- Task: connect a driven axle to a road wheel on an outdoor robot; 200 a year.
- Datum: outboard face of the axle's collar (31 diameter, 3 thick); sizes in mm outboard.
- Axle: 25 diameter, with a 6 × 6 × 18 key centred at 9.5. An M25 × 1.5 ring nut, 38 across, clamps the hub against the collar from 21 on.
- Lip seal: runs on 35 diameter, from −1.5 to 5.5. Its housing, 58 across, ends at 5.5.
- Wheel: a 6 thick disc with a 66 bore, its inner face at 16, held by six M6 on a 92 circle.
- Cap over the nut: seats at 21, four M4 on a 54 circle, sealed by a 42 × 1.5 O-ring.
- Loads: 50 N m peak in both directions; 230 N wheel load with threefold shocks.
- Rain and grit outside the seal.

A seal lip and a reversing key both work on this piece, so it is C45 steel; grit under the lip would soon groove bare aluminium. At 50 N m the key pushes with 4 kN on about 12 × 2.5 mm, or 133 MPa, which C45 bears.

It is turned from a slug, with the keyway broached. The 35 mm boss is the seal's track. A recess 32 mm wide and 2 mm deep swallows most of the axle's collar, so collar and track share the same length and the wheel stays close to its bearings.

The flange is 108 mm across and 9 mm thick, which gives the M6 bolts a diameter and a half of thread and clears the seal housing by 1.5 mm. A 65.96 mm spigot centres the wheel. The end face holds the cap's O-ring groove and blind M4 threads. Six 16 mm holes between the bolts take out about 85 g.

The part in build123d (millimetres):

```python
"""Hub.

z runs outboard along the axle; the brief's datum, the outboard face of the axle's collar, lies at z = 31.
"""

import math
from functools import cache
from build123d import *

UP = (Align.CENTER, Align.CENTER, Align.MIN)
PITCH = {2: 0.4, 3: 0.5, 4: 0.7, 5: 0.8, 6: 1, 8: 1.25, 10: 1.5, 12: 1.75}
GROOVE = (2, 1.2)
LEAD_IN = 0.5  # chamfer at bores and shaft ends
PLAY = 0.04
BLIND = {"hub cap": 7, "nose": 13, "lug": 10, "plate": 7, "end plate": 11, "cover": 9, "motor plate": 9, "pod": 10, "tie": 12}  # depths of blind threads


def circle_of(d, count, start=0):
    """Places evenly spaced on a circle of diameter d."""
    turns = [math.radians(start + 360 * k / count) for k in range(count)]
    return [(d / 2 * math.cos(a), d / 2 * math.sin(a)) for a in turns]


HALF_W = 200
TRACK = 484
TYRE_W = 58
WEB_T = 6
DISH = 18
WHEEL_MID = TRACK / 2 - HALF_W
WEB_OUT = WHEEL_MID + TYRE_W / 2 - DISH
WHEEL_BOLTS = circle_of(92, 6, 52)
PILOT_D = 66
CAP_SCREWS = circle_of(54, 4, 45)
AXLE_BEARING = (25, 47, 12)  # 6005
AXLE_SEAL = (35, 47, 7)
AXLE_BEARING_Z = (0.5, 16)
HUB_FROM, HUB_FLANGE_Z, HUB_TO, HUB_D = 29, 38, 52, 108
COLLAR_T, COLLAR_ROOM_D = 3, 32  # the hub is clamped on the axle's collar, which lies in a recess under the seal's track
COLLAR_TO = AXLE_BEARING_Z[1] + AXLE_BEARING[2] + COLLAR_T
HUB_KEY = (6, 6, 18)
HUB_HOLES, HUB_HOLE_D = circle_of(86, len(WHEEL_BOLTS), 22), 16  # they lighten the flange behind the rim
CAP_ORING = 42
KEY_DEPTH = {4: (2.5, 1.8), 5: (3, 2.3), 6: (3.5, 2.8)}  # DIN 6885: in the shaft, in the hub


def lean(degrees):
    return math.tan(math.radians(degrees))


def half_section(*corners):
    """Half the section of a turned piece about z: corners (r, z) or (r, z, chamfer)."""
    with BuildSketch() as half:
        Polygon(*[c[:2] for c in corners], align=None)
        for r, z, size in (c for c in corners if len(c) == 3):
            chamfer(half.vertices().sort_by_distance((r, z, 0))[0], size)
    return Plane.XZ * half.sketch


def drill_depth(d, depth):
    """Full-diameter depth of the core hole under a blind thread."""
    return depth + 1.5 * PITCH[d] + 0.1


@cache
def tapped(d, depth):
    """A blind tapped hole down from z = 0, with the core drill's run-out."""
    core, deep = (d - PITCH[d]) / 2, drill_depth(d, depth)
    with BuildPart() as hole:
        revolve(half_section((0, 0), (0, -deep - core * lean(20)), (core, -deep), (core, -depth), (d / 2, -depth), (d / 2, 0)), Axis.Z)
    return hole.part


def keyway(bore, width):
    """Section of the keyway in a hub, toward +x."""
    with BuildSketch() as way:
        Rectangle(bore / 2 + KEY_DEPTH[width][1], width, align=(Align.MIN, Align.CENTER))
    return way.sketch


def ring_groove(bore, groove=GROOVE):
    """The groove of an O-ring in a face, up from z = 0."""
    with BuildPart() as ring:
        Cylinder(bore / 2 + groove[0], groove[1], align=UP)
        Hole(bore / 2)
    return ring.part


bore, boss, pilot, face = AXLE_BEARING[0] / 2, AXLE_SEAL[0] / 2, (PILOT_D - PLAY) / 2, WEB_OUT - WEB_T
with BuildPart() as hub:
    revolve(half_section(
        (bore, COLLAR_TO, LEAD_IN), (COLLAR_ROOM_D / 2, COLLAR_TO), (COLLAR_ROOM_D / 2, HUB_FROM),
        (boss, HUB_FROM, LEAD_IN), (boss, HUB_FLANGE_Z), (HUB_D / 2, HUB_FLANGE_Z, LEAD_IN),
        (HUB_D / 2, face, LEAD_IN), (pilot, face), (pilot, HUB_TO, LEAD_IN), (bore, HUB_TO, LEAD_IN)), Axis.Z)
    extrude(keyway(AXLE_BEARING[0], HUB_KEY[0]), amount=HUB_TO, both=True, mode=Mode.SUBTRACT)
    with Locations(*WHEEL_BOLTS):
        Hole(6 / 2)
    with Locations(*HUB_HOLES):
        Hole(HUB_HOLE_D / 2)
    with Locations((0, 0, HUB_TO)), Locations(*CAP_SCREWS):
        add(tapped(4, BLIND["hub cap"]), mode=Mode.SUBTRACT)
    with Locations((0, 0, HUB_TO - GROOVE[1])):
        add(ring_groove(CAP_ORING), mode=Mode.SUBTRACT)

result = hub.part
```
